- This panel joins the palm of a glove to the cover of the thumb's end, over the thumb's base joint.
- Measure outward from the palm seam, and upward from the wrist seam.
- Palm seam: straight, from about 6 to 44 mm up.
- Thumb cover: a tube of 19.4 mm bore that starts 10 mm out and 39 mm up. Its axis leans 39° outward and 18° toward the palm. This panel's end goes inside it and is sewn there.
- The base joint lies 1 mm out and 25 mm up, and bends through 55°.
- A thread tack that guides an elastic cord is partly sewn to it; the cord loads the tack with up to 17 N.
- Worn indoors and dry, by many hands.
- Ten are needed each year.

A 38 mm opening has to become a 19.4 mm tube within a few centimetres, across a joint that bends 55°. Cut flat, that needs gathers just where the thumb folds. I heat-set 0.8 mm stretch nylon knit over a former instead, so the taper is in the cloth and the joint only has to stretch it.

The outer end is 19.4 mm across, to fit inside the thumb's cover. Two straight trims shape it, one 19 mm out from the palm seam and one 47.5 mm above the wrist seam. They leave a blunt point, which laps into the cover by about 3 mm at the thumb's sides and rises to about 10 mm over its back and more over its pad. The narrow laps are the places to sew with care.

The palm edge is one straight cut, for a flat seam. The tack needs no eyelet: its thread passes through the knit.

The part in FreeCAD (millimetres):

```python
"""Thumb root. The palm seam lies at x = -95.3 and the wrist seam at z = 87; outward is -x, up is +z, and the palm faces +y.
The marks below are drawn with the forearm upright; seam_form turns them 20° outward into this frame."""

import math
import FreeCAD as App
import Part
from FreeCAD import Vector

KNIT = 0.8
BACK = -16  # back of the hand
OVAL = (3.4, 2.6)  # fullness of wrist and forearm, back and palm
FORK = [  # where the thumb branches off: its own section, and the palm's
    [(-66, 143.5, 4, 4), (-62.5, 143.5, -4.7, 13), (-55, 145.5, -8.3, 14.5), (-48.5, 150, -6.5, 12.5), (-45, 157.5, 4.5, 4.5)],
    [(-39.5, 160.5, 3, 3), (-36, 154.5, -10.7, 11.5), (-27.5, 153.5, -14, 12), (-19, 152, -15.4, 12), (-11, 151, -15.8, 12), (-4, 150, BACK, 12), (3, 148.5, BACK, 12),
     (9, 147, -15.7, 12), (15, 145, -15, 12), (21, 142.5, -14, 12), (27, 139, -12.3, 12), (32, 135.5, -9.8, 11.5), (36.5, 132, -5.8, 8.8), (38.7, 130, 1.8, 1.8)]]
KNUCKLE_ROW = [(-36.6, 173, 1, 1), (-33.6, 171.5, -7.7, 8.7), (-26, 172, -12.2, 11.3), (-17, 173, -12.8, 11), (-7.5, 173.5, -13, 11), (0.5, 173, -13, 11.4), (7.5, 170, -13, 11.2),
               (13.5, 166.5, -12.8, 11.3), (19.5, 162, -12.5, 11.3), (25, 157, -11.6, 11.3), (29.5, 152.5, -10.6, 11.3), (34, 147.5, -9.2, 11), (38.7, 142.5, -5.6, 8), (41, 140.5, 1.7, 1.7)]
WEBS = [  # where the fingers branch off: a section for each, with a web between neighbours
    [(-35.3, 185.5, 1, 1), (-32.2, 185.5, -6.2, 7.8), (-24.5, 187, -9.5, 10.9), (-16.3, 188, -7.7, 8.8), (-13.5, 193.5, 2, 2)],
    [(-5.8, 198, 2, 2), (-4.5, 191, -7.7, 8.8), (3.8, 190.5, -9.7, 10.9), (9.8, 187.5, -8.3, 9.2), (14.3, 192.5, 2.5, 2.5)],
    [(17.5, 187, 2.5, 2.5), (17.7, 181.5, -7.8, 9.2), (24, 176.5, -9.5, 10.9), (29.3, 171.5, -7.5, 9.1), (33.7, 174, 2.5, 2.5)],
    [(34, 166.8, 2.5, 2.5), (32.3, 162, -6.8, 8.8), (36.3, 155.3, -8.2, 10.6), (41.3, 150, -5, 7.8), (43.3, 147.8, 1.6, 1.6)]]
HAND_ROWS = [(-65.3, 133, 36, 120, BACK, 20, 0.3), (-59.7, 123, 32.5, 111.5, BACK, 23, 0.62), (-51.7, 113, 27.5, 104, BACK, 24, 0.85),
             (-42.5, 102.5, 24.5, 97, BACK, 24, 1), (-38.2, 91, 22.8, 89, BACK, 24, 1)]
SEAM_LEAN, CUFF_SEAM = 20, 87
SIDE_SEAMS = (-114.3, -95.3)
ROOT_END = 134.5  # the root laps into the cover beyond it, and is sewn there
CUFF_ROWS = [(-37.4, 84, 22.3, 84, -16.1, 24.1, 1), (-40.4, 80.7, 23.6, 80.7, -17.6, 25.1, 1), (-41.2, 76, 24.3, 76, -19.1, 25.5, 1), (-39.5, 67, 23.5, 67, -20.1, 25.1, 1),
             (-37.8, 56, 24.3, 56, -20.1, 24.8, 1), (-37.6, 45, 25.8, 45, -19.8, 25.4, 1), (-37.8, 34, 27.2, 34, -19.8, 26.6, 1), (-38, 23, 28.6, 23, -19.8, 27.8, 1)]
LONG_FINGER = (10, 10.5, -1)
DIGITS = {  # guide, lean, pitch, girth, seam
    "thumb": ((-56, 5, 155.3), -19, 18, 10.5, -1),
    "index": ((-24.5, 2, 195), -2, *LONG_FINGER),
    "middle": ((6, 2, 199.5), 11.5, *LONG_FINGER),
    "ring": ((28, 2, 184.5), 24, *LONG_FINGER),
    "little": ((42.5, 2, 161), 54, 5, 9.5, -2.5),
}
MDF = 6
FAR = 400


def guide_place(guide, lean, pitch):
    return App.Placement(Vector(*guide), App.Rotation(Vector(0, 1, 0), lean) * App.Rotation(Vector(1, 0, 0), -pitch))


def around(stations):
    return [(x, back, z) for x, z, back, _ in stations] + [(x, palm, z) for x, z, _, palm in stations[-2:0:-1]]


def circle(place, radius, z):
    turns = [math.radians(45 * k) for k in range(8)]
    return [tuple(place.multVec(Vector(-radius * math.cos(turn), -radius * math.sin(turn), z))) for turn in turns]


def tube(rings):
    return [(a[k - 1], a[k], b[k], b[k - 1]) for a, b in zip(rings, rings[1:]) for k in range(len(a))]


def cap(ring, rise):
    """The quads that close a tube's far end, with a crown that rises so far."""
    half = len(ring) // 2
    backs, palms = ring[1:half], ring[:half:-1]
    spine = [ring[0], *(tuple((Vector(*a) + Vector(*b)) * 0.5 + rise) for a, b in zip(backs[1:-1], palms[1:-1])), ring[half]]
    return [(near[k], near[k + 1], far[k + 1], far[k]) for near, far in ((backs, spine), (spine, palms)) for k in range(half - 2)]


def floor(ring):
    return [quad[::-1] for quad in cap(ring, Vector(0, 0, -MDF))]


def forked(sections):
    """For branches side by side: the ring of their trunk, and the quads of the webs between them."""
    trunk = around([sections[0][0], *(station for section in sections for station in section[1:-1]), sections[-1][-1]])
    rings, webs = [around(section) for section in sections], []
    for a, b in zip(rings, rings[1:]):
        back, edge, palm = a[len(a) // 2 - 1:][:3]
        webs += [(back, b[1], b[0], edge), (edge, b[0], b[-1], palm)]
    return trunk, webs


def laid(row):
    """The fork's section, blended toward an oval and stretched over a row."""
    x0, z0, x1, z1, back, palm, turned = row
    fork, ring = forked(FORK)[0], []
    (left, _, low), (right, _, high), y0, y1 = fork[0], fork[len(fork) // 2], min(y for _, y, _ in fork), max(y for _, y, _ in fork)
    for k, (x, y, z) in enumerate(fork):
        turn = 2 * math.pi * k / len(fork)
        fullness, share = OVAL[turn > math.pi], (x - left) / (right - left)
        reach = (abs(math.cos(turn)) ** fullness + abs(math.sin(turn)) ** fullness) ** (-1 / fullness)
        across = (1 - turned) * share + turned * (1 - reach * math.cos(turn)) / 2
        depth = (1 - turned) * (y - y0) / (y1 - y0) + turned * (1 - reach * math.sin(turn)) / 2
        ring.append((x0 + across * (x1 - x0), back + depth * (palm - back), z0 + across * (z1 - z0) + (1 - turned) * (z - low - share * (high - low))))
    return ring


def bezier_face(rows):
    surface = Part.BezierSurface()
    surface.increase(3, 3)
    for u, row in enumerate(rows, 1):
        for v, pole in enumerate(row, 1):
            surface.setPole(u, v, pole)
    return surface.toShape()


def smooth(quads, grow=0):
    """The solid whose skin flows through the marks of a closed cage, so much further out (in, if negative): one cubic patch for each quad."""
    fans = {}
    for quad in quads:
        for k in range(4):
            fans.setdefault(quad[k], []).append(quad[k:] + quad[:k])

    def mean(points):
        return sum(points, Vector()) * (1 / len(points))

    def inner(a, b, c, d):
        return (poles[a] * len(fans[a]) + (poles[b] + poles[d]) * 2 + poles[c]) * (1 / (len(fans[a]) + 5))

    def at(a, toward=None):
        return mean([inner(*quad) for quad in fans[a] if toward in (None, quad[1], quad[3])])

    def through(marks, loose=()):
        nonlocal poles
        poles = marks
        for _ in range(3):
            poles = {a: poles[a] if a in loose else poles[a] + marks[a] - at(a) for a in fans}
        return poles

    webs = {a for quad in quads if sum(len(fans[b]) > 4 for b in quad) > 1 for a in quad}  # these marks only draw the skin toward them
    poles = skin = through({a: Vector(*a) for a in fans}, webs)
    normals = through({a: mean([(at(a, b) - at(a)).cross(at(a, d) - at(a)) for _, b, _, d in fan]).normalize() for a, fan in fans.items()})
    poles = {a: skin[a] + normals[a] * grow for a in fans}
    patches = Part.makeCompound([bezier_face([[at(a), at(a, b), at(b, a), at(b)], [at(a, d), inner(a, b, c, d), inner(b, c, d, a), at(b, c)],
                                              [at(d, a), inner(d, a, b, c), inner(c, d, a, b), at(c, b)], [at(d), at(d, c), at(c, d), at(c)]]) for a, b, c, d in quads])
    patches.sewShape()
    return Part.makeSolid(patches.Shells[0])


def wrist_cage(rows):
    """From the last of the rows up to the thumb's fork."""
    rings = [*map(laid, (HAND_ROWS + rows)[::-1]), forked(FORK)[0]]
    return floor(rings[0]) + tube(rings)


def hand_cage():
    """From the fork over the knuckles and webs, to a stub of each digit that fits inside its sleeve."""
    quads = forked(FORK)[1] + tube([around(FORK[1]), around(KNUCKLE_ROW), forked(WEBS)[0]]) + forked(WEBS)[1]
    for (guide, lean, pitch, girth, seam), section in zip(DIGITS.values(), [FORK[0], *WEBS]):
        place = guide_place(guide, lean, pitch)
        rings = [around(section), *(circle(place, girth - KNIT, seam + k * MDF) for k in range(4))]
        quads += tube(rings) + cap(rings[-1], place.Rotation.multVec(Vector(0, 0, MDF)))
    return quads


def glove_form(grow=0):
    """All that the outside of cuff and hand holds; with -KNIT, the room inside."""
    return smooth(wrist_cage(CUFF_ROWS) + hand_cage(), grow)


def trim_box(left, right, low, high):
    return Part.makeBox(right - left, FAR / 2, high - low, Vector(left, -FAR / 4, low))


def seam_form(grow):
    """The glove in the frame of its seams."""
    return glove_form(grow).rotated(Vector(0, 0, 0), Vector(0, 1, 0), -SEAM_LEAN)


def panel(form, trim):
    return form(0).common(trim_box(*trim)).cut(form(-KNIT))


result = panel(seam_form, (*SIDE_SEAMS, CUFF_SEAM, ROOT_END))
Part.show(result)
```
